A glass code disc has to turn with a motor shaft at up to 5000 rpm. This piece joins them; 20,000 are needed a year. Heights start at the shim it rests on.

- Shaft stub: 5.98 mm across, ending at 3.5, with a central M3 thread. The screw has a washer 9 mm across.
- The shim, 0.6 thick, may be exchanged for any from 0.1 to 1.2; the part must be clamped with all of them.
- Disc: 44 mm across, bore 12, 1 thick, underside at 3.2 within 0.03. It is turned to the motor's zero, centred to 0.005 under a microscope, then glued.
- A lamp stands below the disc from radius 17.6 outward, and a circuit board lies at 6, with a 12 mm hole that lets the screw's head through.
- Air at 95 °C.

Small, round and accurate: the hub is turned from 6061. The foot, the 6 mm H7 bore and the disc's seat are cut in one chucking: the foot faces outward, and a grooving tool cuts the seat behind it before the hub is parted off. The bore has 0.02 to 0.04 mm of play on the stub, so it is the foot, clamped on the shim, that squares the seat to the shaft.

The seat is a flange 20 across and 3.2 high, which gives the glue a ring 4 mm wide. A spigot of 11.7 mm enters the disc's 12 mm bore and leaves 0.15 all round to centre it. The disc can be glued at any angle, so the hub needs no key.

The spigot rises to 4.7, which is 0.5 above the glass, so the washer presses on aluminium only. It also stands 1.2 above the shaft's end. With the thinnest shim 0.7 remains, and the screw still clamps the hub rather than the stub. A 0.5 mm chamfer at the foot of the bore leads the hub onto the stub.

The part in CadQuery (millimetres):

```python
"""Disc hub."""

import cadquery as cq

LEAD_IN = 0.3
STUB_D = 6
DISC_HUB_D = 20
DISC_HUB_H = 4.7
DISC_SEAT_H = 3.2
CODE_BORE = 12
CODE_PLAY = 0.3

DISC_HUB = [((CODE_BORE - CODE_PLAY) / 2 - LEAD_IN, DISC_HUB_H), ((CODE_BORE - CODE_PLAY) / 2, DISC_HUB_H - LEAD_IN), ((CODE_BORE - CODE_PLAY) / 2, DISC_SEAT_H),
            (DISC_HUB_D / 2, DISC_SEAT_H), (DISC_HUB_D / 2, 0)]

# A half section through corners (radius, z), to revolve about z.
hub = (
    cq.Workplane("XZ")
    .polyline([(STUB_D / 2, DISC_HUB_H), *DISC_HUB, (STUB_D / 2 + 0.5, 0), (STUB_D / 2, 0.5)])
    .close()
    .revolve(360, (0, 0, 0), (0, 1, 0))
)

result = hub
```
